- Closes the top of a cargo drone's fuselage against rain and sun.
- Datum: fuselage centre in plan; z = 0 at the seam with the side shells, where the outline is about 345 × 815 mm.
- Four spacers with M3 threads carry it at (±40, ±40), tops at z = 122.5.
- Two lugs bonded under its nose and two under its tail hold its ends down. They are screwed to the side frames at x = ±73, z = -43, 388 mm ahead and aft, behind the louvre panels.
- Four arm shoulders fill strips 116 mm wide on the 45° diagonals, from 88 mm outward, with 25 mm inner corners. Foam tape on their flanges seals against the cover's underside.
- A stop button with a 12 mm neck stands on the centre line, 80 mm aft.
- A camera looks forward from 368 mm ahead, z = 25. A separate window covers its opening.
- A satellite receiver, 56 mm across, lies 266 mm ahead with its top at z = 83, and must see the sky.
- Must lift off for service. 50 a year.

The receiver rules out metal, and sun favours ASA over ABS. At 50 a year, vacuum forming needs only one simple tool, so I form the cover from sheet to a 1.5 mm skin. Its sides draw inward all the way up to the deck, which lets it leave the tool.

The deck's top is at z = 124, so the skin lies directly on the four spacers. They take 3.4 mm holes, and the stop button a 12.2 mm one.

The shoulder openings are routed 0.6 mm larger than the shoulders all round. They run out through the lower edge, so the cover drops straight down over all four. What remains is one piece: a central deck with a nose, a tail and two sides.

The camera's port is 90 mm wide and 58 mm long in plan, cut through the sloping nose over and ahead of the lens.

The model, in CadQuery:

```python
"""Top cover. Its lower edge, z = 0 in the brief, is at z = 521 here; the nose points to -y."""

import math
import cadquery as cq

ARMS = {"front left": 225, "front right": 315, "rear right": 45, "rear left": 135}
CLEAR = {2.5: 2.9, 3: 3.4, 4: 4.5, 5: 5.5}
HOOD = ((508, 176, 415, 146, 17, 12), (521, 172.5, 408, 143.5, 17, 12), (534, 168, 398.5, 139, 18, 12), (552, 154, 374, 127, 20, 11),
        (566, 134, 348, 106, 20, 9), (576, 116, 322, 90, 16, 6), (584, 110, 313, 85, 15, 5), (598, 106, 305, 84, 15, 5),
        (615, 102, 285, 83, 15, 5), (630, 97, 243, 80, 15, 5), (639, 88, 182, 72, 15, 5), (645, 66, 108, 52, 12, 4))
HOOD_FOOT = 521
DECK = 645
SKIN = 1.5
SEAM = 0.6
PORT_W, PORT_Y = 90, (-393, -335)  # camera port under the window
DECK_SCREW, BUTTON_Y, BUTTON_D = 40, 80, 12.2
SEAT_W = 116
SEAT_FROM = 88
SEAT_R = 25


def level(z):
    return cq.Workplane("XY", origin=(0, 0, z))


def oblong(z, xs, ys, height, radius):
    """An upright block with rounded corners, between two values on x and on y."""
    return (
        level(z)
        .center(sum(xs) / 2, sum(ys) / 2)
        .rect(xs[1] - xs[0], ys[1] - ys[0])
        .extrude(height)
        .edges("|Z")
        .fillet(radius)
    )


def eased(rows, count):
    """Rows at even steps, on curves that pass through the given ones and never overshoot them."""
    steps = [math.hypot(b[0] - a[0], max(abs(v - u) for u, v in zip(a[1:4], b[1:4]))) for a, b in zip(rows, rows[1:])]
    rates = [[(v - u) / h for u, v in zip(a, b)] for a, b, h in zip(rows, rows[1:], steps)]
    slopes = [rates[0], *([2 * p * q / (p + q) if p * q > 0 else 0 for p, q in zip(a, b)] for a, b in zip(rates, rates[1:])), rates[-1]]
    out = []
    for i in range(count):
        s, k = i * sum(steps) / (count - 1), 0
        while k < len(steps) - 1 and s > steps[k]:
            s, k = s - steps[k], k + 1
        t, h = s / steps[k], steps[k]
        out.append([(1 + 2 * t) * (1 - t) ** 2 * a + t * (1 - t) ** 2 * h * p + t * t * (3 - 2 * t) * b + t * t * (t - 1) * h * q
                    for a, b, p, q in zip(rows[k], rows[k + 1], slopes[k], slopes[k + 1])])
    return out


def closed_curve(poles):
    """The closed, uniform cubic B-spline with these control points."""
    n = len(poles)
    points = [(poles[i] + poles[(i + 1) % n] * 4 + poles[(i + 2) % n]) * (1 / 6) for i in range(n)]
    tangents = [(poles[2] - poles[0]) * 0.5] + [None] * (n - 1)
    edge = cq.Edge.makeSpline(points, tangents=tangents, periodic=True, parameters=[float(i) for i in range(n + 1)], scale=False)
    return cq.Wire.assembleEdges([edge])


def plan(z, width, length, nose, corner, crown):
    """Control points of the fuselage's outline at one height: bowed sides, a crowned nose and tail."""
    side = [(width - (width - nose) * f ** 2.6, f * (length - crown)) for f in (0.15, 0.42, 0.68, 1 - 2.4 * corner / length, 1 - corner / length, 1)]
    end = [(x, length - crown * (x / nose) ** 2) for x in (nose - 0.8 * corner, 0.85 * nose - 0.9 * corner, 0.17 * nose)]
    half = side + end + [(-x, y) for x, y in (side + end)[::-1]]
    return [cq.Vector(x, y, z) for x, y in half] + [cq.Vector(-x, -y, z) for x, y in half]


def inset(net, wall):
    """The same rows of control points, one wall further in."""
    out = []
    for k, ring in enumerate(net):
        below, above = net[max(k - 1, 0)], net[min(k + 1, len(net) - 1)]
        along = [(ring[(i + 1) % len(ring)] - p).normalized() + (p - ring[i - 1]).normalized() for i, p in enumerate(ring)]
        normals = [u.cross(b - a).normalized() for u, a, b in zip(along, below, above)]
        lean = sum(n.z for n in normals) / len(normals)
        drop = wall * (math.copysign(1, lean) if abs(lean) > 0.9 else lean)
        out.append([p - cq.Vector(n.x, n.y, 0) * ((wall - drop * n.z) / (n.x ** 2 + n.y ** 2)) - cq.Vector(0, 0, drop) for p, n in zip(ring, normals)])
    return out


def hull(rows, wall=0.0):
    """One storey of the fuselage as a solid, or the room one wall inside it."""
    net = [plan(*row) for row in eased(rows, 28)]
    return cq.Workplane(obj=cq.Solid.makeLoft([closed_curve(ring) for ring in inset(net, wall)]))


def shoulder_seat(grow):
    """What a shoulder takes of the top of the fuselage."""
    return oblong(HOOD_FOOT - 20, (SEAT_FROM - grow, 330), (-SEAT_W / 2 - grow, SEAT_W / 2 + grow), 200, SEAT_R + grow)


cover = hull(HOOD).intersect(level(HOOD_FOOT).rect(500, 900).extrude(700 - HOOD_FOOT))
cover = cover.cut(hull(HOOD, SKIN))
for azimuth in ARMS.values():
    cover = cover.cut(shoulder_seat(SEAM).rotate((0, 0, 0), (0, 0, 1), azimuth))
cover = cover.cut(oblong(HOOD_FOOT, (-PORT_W / 2, PORT_W / 2), PORT_Y, 70, 10))
cover = cover.cut(
    level(DECK)
    .rect(2 * DECK_SCREW, 2 * DECK_SCREW, forConstruction=True)
    .vertices()
    .circle(CLEAR[3] / 2)
    .extrude(-5)
)
cover = cover.cut(level(DECK).center(0, BUTTON_Y).circle(BUTTON_D / 2).extrude(-5))

result = cover
```
